This part carries the base hinges of both fingers of a robot gripper. Positions are from the common hinge axis, with x from the hand's middle.

- Wide finger: its bush flanges face each other at x = -28.25 and -0.75. Narrow finger: at x = 14.75 and 28.25.
- The 3.97 mm hinge shafts stay still in this part. Each has a 3.2 mm waist, 3 mm wide, at x = -14.5 and 21.5.
- The fingers' inner plates swing between x = 0 and 14, with a radius of 5.5 mm.
- Between its plates, each finger's gears and lock nut swing round the axis, 5 mm from it at the nearest.
- Cranks and rods pass under the axis beyond x = ±22.4.
- The frame offers a deck 20 mm below the axis and an upright face 4.5 mm behind it, ending 10 mm below it. M2.5 threads lie at x = -16, 0 and 16, 14.5 mm below. A 3 mm dowel lies at x = 4, 17.3 mm below.
- A knock pushes either hinge backward or forward with 435 N.
- 200 a year.

Gripping pushes the hinges backward, so the bracket stands on the deck with its back against the frame's upright face. Three M2.5 screws enter from the front. A knock from behind loads them most: 435 N acts 20 mm above the foot's lower edge and the screws hold 5.5 mm above it, so they share about 1,580 N.

It is milled from 7075 in one piece, which keeps both hinge bores in line. The foot is 39.8 mm wide and stops short of the rods. Barrels of 9 mm diameter reach out over them to x = ±28.2. They are 27.4 and 13.4 mm long, which leaves 0.1 mm of end play between the bushes. A 15.6 mm gap makes room for the inner plates.

The bores are reamed to 4 mm. An M2.5 set screw from the back enters each shaft's waist, where a burr can't jam the shaft. The dowel's hole is an upright slot, 3.02 mm wide for a slip fit and 3.3 mm high. It sets the bracket's place along the axis and leaves the height to the deck. A round 3.02 mm hole would fix the height too. The thickest m6 dowel, 3.008 mm, would leave 0.012 mm of play in it, so the two heights would have to agree within 0.006 mm, which milling won't hold. In the slot they may differ by 0.14 mm. Screw heads sink 3 mm into the front.

The model, in CadQuery:

```python
"""Knuckle bracket."""

import cadquery as cq

WIDE, NARROW = -1, 1
SIDES = (WIDE, NARROW)
CLEAR = {1.6: 1.8, 2: 2.2, 2.5: 2.7, 3: 3.4, 5: 5.5}
CAP_RECESS = {2.5: 4.9, 3: 6.4, 5: 9.5}
LEAD_IN = 0.3
DOWEL = (3, 10)
DOWEL_SLIP = 3.02
DOWEL_FLOAT = 0.28  # the dowel's slot is so much higher than wide, as the deck sets the height
PLATE_IN = 29
MIDDLE = {WIDE: -14.5, NARROW: 21.5}
SPAN = {side: 2 * (PLATE_IN - side * MIDDLE[side]) for side in SIDES}
HINGE_BORE = 4
BUSH_FLANGE = (9, 0.75)
SHAFT_WAIST = (3.2, 3)
END_PLAY = 0.1
LUG_RADIUS = 4.5
FRAME_BACK = -11
FRAME_DECK = -20
KNUCKLE_HALF = 19.9
KNUCKLE_FRONT = 6.5
KNUCKLE_BAND = -10
KNUCKLE_PITCH = 16
KNUCKLE_SCREW_UP = -14.5
BAND_CHAMFER = 1


def hinge_plane(x):
    """A plane across the hinges, its x pointing down to keep the seams clear of the set screws."""
    return cq.Plane(origin=(x, 0, 0), xDir=(0, 0, -1), normal=(1, 0, 0))


r, gap = LUG_RADIUS, BUSH_FLANGE[1] + END_PLAY / 2

bracket = (
    cq.Workplane("YZ")
    .moveTo(r, FRAME_DECK)
    .lineTo(-KNUCKLE_FRONT, FRAME_DECK)
    .lineTo(-KNUCKLE_FRONT, KNUCKLE_BAND - BAND_CHAMFER)
    .lineTo(-KNUCKLE_FRONT + BAND_CHAMFER, KNUCKLE_BAND)
    .lineTo(-r, KNUCKLE_BAND)
    .lineTo(-r, 0)
    .threePointArc((0, r), (r, 0))
    .close()
    .extrude(KNUCKLE_HALF, both=True)
)

# The room between the lugs
left = MIDDLE[WIDE] + SPAN[WIDE] / 2 - gap
right = MIDDLE[NARROW] - SPAN[NARROW] / 2 + gap
bottom = KNUCKLE_BAND + 0.5
window = (
    cq.Workplane("XY")
    .box(right - left, 20, 10 - bottom, centered=(False, True, False))
    .edges("|Y")
    .fillet(3.3)
    .translate((left, 0, bottom))
)
bracket = bracket.cut(window)

# The hinges, with a lead-in at each outer end
for side in SIDES:
    barrel = (
        cq.Workplane(hinge_plane(side * KNUCKLE_HALF))
        .circle(r)
        .extrude(side * (PLATE_IN - gap - KNUCKLE_HALF))
    )
    bracket = bracket.union(barrel)
hinge_bore = cq.Workplane(hinge_plane(0)).circle(HINGE_BORE / 2).extrude(PLATE_IN + 1, both=True)
bracket = (
    bracket.cut(hinge_bore)
    .faces("<X or >X")
    .edges(cq.selectors.RadiusNthSelector(0))
    .chamfer(LEAD_IN)
)

# The hinges' set screws, with their points in the shafts' waists
set_screws = (
    cq.Workplane(cq.Plane(origin=(0, SHAFT_WAIST[0] / 2 + 3, 0), xDir=(0, 0, 1), normal=(0, -1, 0)))
    .pushPoints([(0, -MIDDLE[side]) for side in SIDES])
    .circle(2.5 / 2)
    .extrude(4.4)
)
bracket = bracket.cut(set_screws)

# The dowel's upright slot with its lead-in
dowel_x, dowel_up = 4, -17.3
slot = (
    cq.Workplane("XZ", origin=(dowel_x, r, dowel_up))
    .slot2D(DOWEL_SLIP + DOWEL_FLOAT, DOWEL_SLIP, 90)
    .extrude(DOWEL[1] + 0.5 + FRAME_BACK + r)
)
bracket = (
    bracket.cut(slot)
    .edges(
        cq.selectors.BoxSelector(
            (dowel_x - 2, r - 0.1, dowel_up - 2),
            (dowel_x + 2, r + 0.1, dowel_up + 2),
            boundingbox=True,
        )
    )
    .chamfer(LEAD_IN)
)

# The knuckle's screws, with their heads sunk in the front
bracket = (
    bracket.copyWorkplane(cq.Workplane("XZ", origin=(0, -KNUCKLE_FRONT, KNUCKLE_SCREW_UP)))
    .pushPoints([(k * KNUCKLE_PITCH, 0) for k in (-1, 0, 1)])
    .cboreHole(CLEAR[2.5], CAP_RECESS[2.5], 3)
)

result = bracket
```
